The middle of a gripper's cover has to slide off by hand toward +y, to bare the screws and the throttle under it, and must stay shut while the robot moves at 5 m/s². It closes the 70 mm gap between two end shells whose grooves, 2.2 mm deep and from z = 41.4 to 43 above the cover's seam, start at y = -54, are open at +y and have a notch 0.78 mm deep at y = 40. The shells' outside is 120 mm wide at the seam, leans in by 1° and is crowned to z = 46 on an 800 mm radius; a flange 63 mm wide, narrowing to 44 mm under the lid, leaves the cover on the -y side with its top at z = 41, and 1,500 lids are needed a year.

The lid continues the shells' outside, so it shares their crown and draft, with a 2 mm wall moulded in PC-ABS. On the +y side its skirt reaches the seam. On the other it ends at z = 41.3, just above the flange.

Tongues 1.3 mm thick run in the grooves, with tapered noses to find them. The catch must not depend on how hard a thumb presses down, so it springs sideways. A slit turns part of each tongue into a bridge 32 mm long and 1.3 mm square, of about 3.3 N/mm, with a bump that enters the notch. Pushed in by 0.7 mm it gives 2.3 N. With 25° flanks and a friction of 0.3 to 0.6, both let go at 4 to 7 N. The lid's own inertia is a fraction of a newton.

Five ribs, 0.7 mm high, give the thumb a grip, and a sunk arrow shows the way.

The part in CadQuery (millimetres):

```python
"""Lid. Slides off toward +Y, away from the flange, and bares the flange's screws and the release throttle."""

import math
import cadquery as cq

EDGE = 0.5  # radius on the top edges of the grip ribs
LENGTH, WIDTH, CORNER = 200, 120, 18
COVER_H, CROWN_R, COVER_EDGE_R, COVER_DRAFT = 46, 800, 3, 1
WALL, RIB_DRAFT = 2, 0.5
SEAM_X, SEAM_GAP = 35, 0.15
TRACK_Z = (41.4, 43)
TRACK_DEEP = 2.2
TRACK_END = -54
NOSE_L = 5
NOSE_IN = 1.5
NOSE_DOWN = 0.3
TONGUE_ROOT = 33
MARK_DEEP = 0.4
LID_LIP_Z, LID_CORNER = 41.3, (0.8, 3)  # its leading corners are eased, across and along
GRIP_L, GRIP_W, GRIP_H, GRIP_PITCH, GRIP_N = 33, 2, 0.7, 5.2, 5
ARROW_W, ARROW_Y = 10, (40, 51)
DETENT_Y, DETENT_LAND, DETENT_CATCH, DETENT_FLANK = 40, 1, 0.7, 25
BRIDGE_L, BRIDGE_SLIT = 32, 0.9


def footprint(inset=0):
    return cq.Sketch().rect(LENGTH - 2 * inset, WIDTH - 2 * inset).vertices().fillet(CORNER - inset)


def crown(inset):
    """All that lies under the crowned top, moved in by inset."""
    return cq.Workplane("XZ", origin=(0, 0, COVER_H - CROWN_R)).circle(CROWN_R - inset).extrude(WIDTH, both=True)


def skin(inset=0):
    """The outer shape that the lid shares with the end shells, or the room that lies inset inside it."""
    return (
        cq.Workplane("XY")
        .placeSketch(footprint(inset))
        .extrude(COVER_H + 1, taper=COVER_DRAFT)
        .intersect(crown(inset))
        .faces(">Z")
        .edges()
        .fillet(COVER_EDGE_R - inset)
    )


def block(x, y, z):
    return (
        cq.Workplane("XY")
        .box(abs(x[1] - x[0]), abs(y[1] - y[0]), abs(z[1] - z[0]))
        .translate((sum(x) / 2, sum(y) / 2, sum(z) / 2))
    )


def detent(way, play=0):
    """The bump on the lid's tongue, from above; with play, the notch that takes it."""
    root, tip = SEAM_X + TRACK_DEEP - 2 * SEAM_GAP, SEAM_X + TRACK_DEEP + DETENT_CATCH + play
    land = DETENT_LAND / 2
    foot = land + (tip - root) / math.tan(math.radians(DETENT_FLANK))
    points = [(way * x, DETENT_Y + way * y) for x, y in ((root, -foot), (tip, -land), (tip, land), (root, foot))]
    return cq.Workplane("XY").polyline(points).close()


def sunk_mark(outline):
    """A shallow recess that follows the crown."""
    return outline.extrude(2 * COVER_H).cut(crown(MARK_DEEP))


LID_HALF = SEAM_X - SEAM_GAP
LID_TONGUE_Z = (TRACK_Z[0] + SEAM_GAP, TRACK_Z[1] - SEAM_GAP)
LID_TONGUE_Y = (TRACK_END + SEAM_GAP, WIDTH / 2 - WALL)


def lid_tongues():
    (low, high), (nose, tail), edge = LID_TONGUE_Z, LID_TONGUE_Y, SEAM_X + TRACK_DEEP - SEAM_GAP
    slit = block(
        (LID_HALF, LID_HALF + BRIDGE_SLIT),
        (DETENT_Y - BRIDGE_L / 2, DETENT_Y + BRIDGE_L / 2),
        (low - 1, high + 1),
    )
    side = (
        cq.Workplane("YZ")
        .polyline([(nose, low), (tail, low), (tail, high), (nose + NOSE_L, high), (nose, high - NOSE_DOWN)])
        .close()
        .extrude(LENGTH)
    )
    return (
        cq.Workplane("XY", origin=(0, 0, low))
        .polyline([(TONGUE_ROOT, nose), (edge - NOSE_IN, nose), (edge, nose + NOSE_L), (edge, tail), (TONGUE_ROOT, tail)])
        .close()
        .extrude(high - low)
        .union(detent(1).extrude(high - low).translate((0, 0, low)))
        .cut(slit)
        .intersect(side)
        .mirror("YZ", union=True)
    )


low, high = LID_TONGUE_Z
narrow = LID_HALF - low * math.tan(math.radians(RIB_DRAFT + 0.1))
across, along = LID_CORNER
arrow = (
    cq.Workplane("XY")
    .polyline([(-ARROW_W / 2, ARROW_Y[0]), (ARROW_W / 2, ARROW_Y[0]), (0, ARROW_Y[1])])
    .close()
)

lid = skin().cut(skin(WALL))
for way in (-1, 1):
    lid = lid.union(block((way * TONGUE_ROOT, way * SEAM_X), LID_TONGUE_Y, (low, COVER_H - WALL)))

# drafted both ways from the tongues
side = [(narrow, 0), (LID_HALF, low), (LID_HALF, high), (narrow, low + high)]
lid = lid.intersect(
    cq.Workplane("XZ")
    .polyline(side + [(-x, z) for x, z in reversed(side)])
    .close()
    .extrude(WIDTH, both=True)
)
lid = lid.cut(block((-LENGTH, LENGTH), (-WIDTH, 0), (-1, LID_LIP_Z)))

corners = (
    cq.Workplane("XY")
    .polyline([
        (LID_HALF - across, -WIDTH / 2),
        (LID_HALF + across, -WIDTH / 2),
        (LID_HALF + across, 2 * along - WIDTH / 2),
    ])
    .close()
    .extrude(COVER_H)
    .mirror("YZ", union=True)
)
lid = lid.cut(corners).union(lid_tongues())

grips = (
    cq.Workplane("XY", origin=(0, 0, COVER_H - WALL / 2))
    .rarray(GRIP_PITCH, GRIP_PITCH, 1, GRIP_N)
    .slot2D(GRIP_L, GRIP_W)
    .extrude(WALL / 2 + GRIP_H)
    .faces(">Z")
    .edges()
    .fillet(EDGE)
)
lid = lid.union(grips).cut(sunk_mark(arrow))

result = lid
```
